- One of eight plates stacked in an arc chute. Together they pull in the arc of an opening contact, split it and cool it.
- Held by: a moulded holder with facing grooves, open at the mouth. They are 19.6 apart and 1.3 high there, narrowing to 19.4 and 1.1 at the closed end, 12.5 deeper. Groove pitch is 2.6.
- Passing through: a contact arm 5 thick, on the centreline. It sweeps across the stack and reaches 6.8 in from the mouth.
- Duty: arcs of up to 50 kA for a few milliseconds, in damp indoor air the rest of the time.
- Quantity: 4.8 million a year.

The plate has to attract the arc, so it must be magnetic: DC01 steel, nickel plated against rust. At 4.8 million a year it is a flat blank from a press tool, with nothing to bend.

It is 1 mm thick, which slides into the tapered groove and leaves 1.6 of air between plates. At 19.2 × 12.4 it fills the groove with 0.1 to spare at the closed end.

A notch 8 wide lets the contact arm through with 1.5 on each side. It runs straight for 7 and then closes to a rounded point about 10 deep, which draws the arc inward, away from the contact. The arm's end stays about 1.1 clear of the steel there. Some 2.2 of steel remains behind the point and joins the two 5.6 wide legs. Outer and mouth corners are rounded 0.8.

CAD program (CadQuery, mm):

```python
"""Arc plate. y counts from the contact arm's pivot: the holder's mouth is at -17.5, its back at -31.5. z = 0 is mid-thickness."""

import cadquery as cq

CHUTE_IN = 17.5
CHUTE_OUT = 31.5
PLATE_T = 1

half = [(9.6, 1.6 - CHUTE_OUT), (9.6, -CHUTE_IN), (4, -CHUTE_IN), (4, -24.5)]

result = (
    cq.Workplane("XY")
    .polyline([*half, (0, -28), *[(-x, y) for x, y in half[::-1]]])
    .close()
    .extrude(PLATE_T / 2, both=True)
    # outer corners and notch mouth
    .edges("|Z and (>Y or <Y)")
    .fillet(0.8)
    # bottom of the notch
    .edges("|Z")
    .edges(cq.selectors.BoxSelector((-5, -29, -PLATE_T), (5, -24, PLATE_T)))
    .fillet(1)
)
```
